A robot's gearbox saves an axis by letting one compound gear spin freely on the output shaft. This is that gear; the kits use 3,000 a year.

Positions are along the shaft, from the case joint:

- Shaft: acetal, tapering from 5.80 mm at z = 5.2 to 5.67 mm at z = -1.4.
- End stops: a bearing sleeve at z = -1.5 and the output gear's face at z = 5.3.
- Input: acetal pinion, 12 teeth, shift +0.5, z = -3.1 to 3.2.
- Output: acetal wheel, 30 teeth, shift -0.5, z = 3.3 to 4.9.
- Both mates are module 0.5, 20°, on one axis 11.75 mm away.
- A crown gear's teeth reach z = -1.95 below.
- Peak forces: 2.6 N in, 4.8 N out. About 1,300 rpm, greased.

Its bore and both meshes rub on acetal, so I make this gear of nylon, PA6, to avoid running like on like. It is injection-moulded.

The 11.75 mm centres call for 47 teeth a pair: 35 on the input rim and 17 on the output rim. The larger rim is 2.3 mm wide and ends at z = 0.9, well below the 30-tooth wheel, which reaches over it. It starts at -1.4, which clears the crown teeth by 0.55 mm.

The 17-tooth rim is 4.3 mm long although its mate is only 1.6 mm wide. The rest bridges the gap up to the output gear and leaves 0.1 mm at each end. Its roots see about 26 MPa at the peak.

The bore tapers with the shaft and keeps 0.2 mm of play all along; a straight one would bear at one end only. About 0.7 mm of wall remains under the small rim's teeth.

The model, in FreeCAD:

```python
"""Idler gear."""

import math
import FreeCAD as App
import Part
from FreeCAD import Vector

DRAFT = 0.6
SHAFT_D = 5.4
SHAFT_HALF = 18.2
SHAFT_FLAT_Z = 9.9
SHAFT_PLAY = 0.2
MODULE = 0.5
PRESSURE_ANGLE = math.radians(20)
BACKLASH = 0.07
PINION_ADDENDUM, WHEEL_ADDENDUM, TOOTH_DEPTH = {9: 0.85, 12: 0.95, 17: 0.95}, 1.3, 2.5  # in modules
IDLER_WHEEL, IDLER_PINION = (35, -0.5, -1.4, 0.9), (17, 0.5, 0.9, 5.2)
OUTPUT_WHEEL = (35, -0.5, 5.3, 7.4)


def polar(r, angle):
    return Vector(r * math.cos(angle), r * math.sin(angle), 0)


def lean(height):
    return height * math.tan(math.radians(DRAFT))


def shaft_r(z):
    """The output shaft is drafted toward both ends; it is 5.4 x 3.7 in the middle of its flats."""
    return SHAFT_D / 2 + lean((SHAFT_FLAT_Z + SHAFT_HALF) / 2 - (z if z > OUTPUT_WHEEL[2] else -z))


def half_tooth(teeth, shift, r):
    """Half the angle that an involute tooth spans at radius r."""
    pitch_r = MODULE * teeth / 2
    pressure = math.acos(min(pitch_r * math.cos(PRESSURE_ANGLE) / r, 1))
    thickness = MODULE * (math.pi / 2 + 2 * shift * math.tan(PRESSURE_ANGLE)) - BACKLASH / 2
    return thickness / (2 * pitch_r) + math.tan(PRESSURE_ANGLE) - PRESSURE_ANGLE - math.tan(pressure) + pressure


def spur_rim(teeth, shift, low, high):
    """A toothed rim from low to high, with a tooth on +x. The wheels' teeth are long, to stay in mesh when the bearings' play opens."""
    pitch_r = MODULE * teeth / 2
    tip_r = pitch_r + MODULE * (shift + PINION_ADDENDUM.get(teeth, WHEEL_ADDENDUM))
    root_r = tip_r - MODULE * TOOTH_DEPTH
    foot_r = max(root_r, pitch_r * math.cos(PRESSURE_ANGLE))
    flank = [(r, half_tooth(teeth, shift, r)) for r in (foot_r, (foot_r + tip_r) / 2, tip_r)]
    edges, step, foot = [], 2 * math.pi / teeth, flank[0][1]
    for k in range(teeth):
        rising, falling = ([polar(r, k * step + way * half) for r, half in flank] for way in (-1, 1))
        gap = [polar(root_r, k * step + a) for a in (foot, step / 2, step - foot)]
        curves = [Part.Arc(*rising), Part.Arc(rising[2], polar(tip_r, k * step), falling[2]), Part.Arc(*falling[::-1])]
        if foot_r > root_r:
            curves.append(Part.LineSegment(falling[0], gap[0]))
        curves.append(Part.Arc(*gap))
        if foot_r > root_r:
            curves.append(Part.LineSegment(gap[2], polar(foot_r, (k + 1) * step - foot)))
        edges += [c.toShape() for c in curves]
    face = Part.Face(Part.Wire(edges))
    return face.translated(Vector(0, 0, low)).extrude(Vector(0, 0, high - low))


gear = spur_rim(*IDLER_WHEEL).fuse(spur_rim(*IDLER_PINION))

# the bore follows the shaft's draft, so that the play is the same all along
top_z = IDLER_PINION[3]
bore_h = top_z - IDLER_WHEEL[2]
bore_r = shaft_r(top_z) + SHAFT_PLAY / 2
gear = gear.cut(Part.makeCone(bore_r, bore_r - lean(bore_h), bore_h, Vector(0, 0, top_z), Vector(0, 0, -1)))

# the bore's rim is the only full circle on the top face
rim = [e for e in gear.Edges if len(e.Vertexes) == 1 and abs(e.CenterOfMass.z - top_z) < 1e-4]
gear = gear.makeChamfer(0.3, rim)

result = gear
Part.show(result)
```
